- Removable cover for the front and top of a vacuum gauge, closed after wiring, with no screws in view.
- Datum: port axis and seal face; z up, y back. It spans z = 15 to 99, up to 15 forward.
- Metal back half: 28 wide, edge at y = 0, inner faces at x = ±12.5. Pockets at z = 38 and 76 reach x = ±13.1, with their front edge at y = 1.05.
- At the top, its wall (inner radius 12.9) rises to z = 99 as far back as y = 8.2. Behind that it ends at z = 97.4, under the cover's top.
- Socket: 15.8 wide, y = -7 to 7.3, flush at z = 99. It can pull forward with 30 N.
- Steel sensor plate: underside z = 18, front y = -3.5, 21 wide. The round sensor above it is 21 across, from z = 33 to 47, centred on the port axis.
- Neck: 12.7 across.
- 0 to 70 °C indoors; gaps under 1.
- 10,000 a year.

Snap catches need a springy material, and the bowed face and notched top need moulding, so this is PC-ABS with walls of about 2 mm.

Lips 1 mm thick at the root reach 2.7 mm into the back half. Each carries two barbs 5 mm long, which pass the metal's inner face by 0.5 mm. Their catch faces lean 30°, so they ride on the pocket's edge and pull the seam shut in spite of scatter. Slides in the mould form them.

The top covers the socket's surroundings and is notched for the metal wall, with 0.25 mm of gap. The window's front edge lies only 0.1 mm from the socket, so it takes the forward pull. With the foot as pivot, 30 N puts at most about 41 N on the two upper barbs.

Two ledges reach 1.5 mm under the sensor plate, 0.35 mm below it, and stop the cover being lifted off. The neck has 0.2 mm all round.

The part in CadQuery (millimetres):

```python
"""Front shell."""

import cadquery as cq
from math import radians, sqrt, tan

NECK_D = 12.7
SHELL_Z, HEIGHT, SHELL_R, DEPTH = 15, 99, 14, 28.3
CREASE_X, CREASE_Y, REVEAL = 12.4, -9.3, 0.5
BACK_WALL, HORN_Y = 1.1, 8.2  # the back shell's rim shows in the top as far back as HORN_Y
PLAY, DRAFT, CORE_DRAFT = 0.1, 1, 2
FIT = 0.25  # gap in the top round the socket and the horns
FRONT_WALL, TOP_T, FLOOR_T, ROOM_X, ROOM_Y = 2, 1.7, 1.6, 10.6, -8.2
LIP_X, LIP_T, LIP_H = 12.4, 1, 2.7  # lips inside both seams
BARB_Z, BARB_L, BARB_H, BARB_LEAN, BARB_LAND = (38, 76), 5, 0.6, 30, 0.15  # two barbs on each lip; their leaning faces take up the play and draw the seam shut
CATCH_Y = 1.05
STOP_X, STOP_LAP, STOP_GAP = 8, 1.5, 0.35  # two ledges reach under the flange's slab, so the front shell can't be pulled up
ROOM_R, RAIL_X = SHELL_R - BACK_WALL, LIP_X + PLAY
JACK_W, JACK_FRONT, JACK_BACK = 15.8, -7, 7.3
SLAB_Z = 18
SLAB_T = 7
SLAB_Y = SLAB_T / 2


def leaning(z, angle=0):
    """A line in the side view that is z high at the seams and rises toward the back by angle."""
    rise = DEPTH * tan(radians(angle))
    return [(-DEPTH, z - rise), (DEPTH, z + rise)]


def between(section, low, high):
    """The section as an upright prism between two leaning lines."""
    side = cq.Workplane("YZ").polyline(low + high[::-1]).close().extrude(DEPTH, both=True)
    return section.extrude(HEIGHT + 5).intersect(side)


def front_outline():
    # the sides are arcs that meet the seams squarely
    side_r = ((SHELL_R - CREASE_X) ** 2 + CREASE_Y**2) / (2 * (SHELL_R - CREASE_X))
    side = lambda y: SHELL_R - side_r + sqrt(side_r**2 - y**2)
    x, y = SHELL_R - REVEAL, CREASE_Y / 2
    return (
        cq.Workplane("XY")
        .moveTo(-x, 0)
        .lineTo(x, 0)
        .lineTo(x, -REVEAL)  # the reveal along each seam
        .lineTo(side(-REVEAL), -REVEAL)
        .threePointArc((side(y), y), (CREASE_X, CREASE_Y))
        .threePointArc((0, SHELL_R - DEPTH), (-CREASE_X, CREASE_Y))
        .threePointArc((-side(y), y), (-side(-REVEAL), -REVEAL))
        .lineTo(-x, -REVEAL)
        .close()
    )


def front_room():
    x = LIP_X - LIP_T
    return (
        cq.Workplane("XY")
        .moveTo(-ROOM_X, ROOM_Y)
        .lineTo(-x, 0)
        .lineTo(x, 0)
        .lineTo(ROOM_X, ROOM_Y)
        .threePointArc((0, SHELL_R - DEPTH + FRONT_WALL), (-ROOM_X, ROOM_Y))
        .close()
    )


def overhang():
    """The top's back half; the back shell's two horns rise into its notches and lock it."""
    r, y = ROOM_R - FIT, HORN_Y + FIT
    inner, outer, middle = sqrt(r**2 - y**2), sqrt(SHELL_R**2 - y**2), sqrt(r**2 - (y / 2) ** 2)
    return (
        cq.Workplane("XY")
        .moveTo(-r, 0)
        .lineTo(r, 0)
        .threePointArc((middle, y / 2), (inner, y))
        .lineTo(outer, y)
        .threePointArc((0, SHELL_R), (-outer, y))
        .lineTo(-inner, y)
        .threePointArc((-middle, y / 2), (-r, 0))
        .close()
    )


def window():
    """Its front edge takes the cable's forward pull off the board."""
    return cq.Workplane("XY", origin=(0, JACK_FRONT - PLAY, HEIGHT - 2 * TOP_T)).box(
        JACK_W + 2 * FIT, JACK_BACK - JACK_FRONT + PLAY + FIT, 2 * TOP_T + 1, centered=(True, False, False)
    )


def barbs():
    """Seen from above. The lead-in is under 30 degrees; the catch face rides on the pocket's edge and keeps the lip sprung."""
    root, tip = LIP_X - LIP_H * tan(radians(CORE_DRAFT)), LIP_X + BARB_H
    catch = lambda x: (x, CATCH_Y + (x - RAIL_X - PLAY / 2) * tan(radians(BARB_LEAN)))
    return (
        cq.Workplane("XY")
        .polyline([catch(root), catch(tip), (tip, catch(tip)[1] + BARB_LAND), (root, LIP_H)])
        .close()
        .extrude(BARB_L / 2, both=True)
        .mirror("YZ", union=True)
    )


ceiling, slope = leaning(HEIGHT - TOP_T, DRAFT), LIP_H * tan(radians(CORE_DRAFT))
lip = (
    cq.Workplane("XY")
    .polyline([(LIP_X - LIP_T, 0), (LIP_X, 0), (LIP_X - slope, LIP_H), (LIP_X - LIP_T + slope, LIP_H)])
    .close()
)
lips = between(lip, leaning(SHELL_Z + FLOOR_T, CORE_DRAFT), leaning(HEIGHT)).mirror("YZ", union=True)
ledges = (
    between(
        front_room(),
        leaning(SHELL_Z + FLOOR_T / 2),
        leaning(SLAB_Z - STOP_GAP - SLAB_Y * tan(radians(DRAFT)), -DRAFT),
    )
    .cut(cq.Workplane("XY").box(2 * SHELL_R, 2 * (SLAB_Y - STOP_LAP), 2 * HEIGHT))
    .cut(cq.Workplane("XY").box(2 * STOP_X, 2 * DEPTH, 2 * HEIGHT))
)
room = (
    between(front_room(), leaning(SHELL_Z + FLOOR_T, -2 * DRAFT), ceiling)
    .edges("not >Y")
    .fillet(FRONT_WALL / 4)
)

shell = (
    between(front_outline(), leaning(SHELL_Z, -DRAFT), leaning(HEIGHT))
    .cut(room)
    .union(between(overhang(), ceiling, leaning(HEIGHT)))
    .union(lips)
    .union(ledges)
)
for z in BARB_Z:
    shell = shell.union(barbs().translate((0, 0, z)))
shell = shell.cut(window()).cut(
    cq.Workplane("XY").circle(NECK_D / 2 + 2 * PLAY).extrude(SHELL_Z + 2 * FLOOR_T)
)

result = shell
```
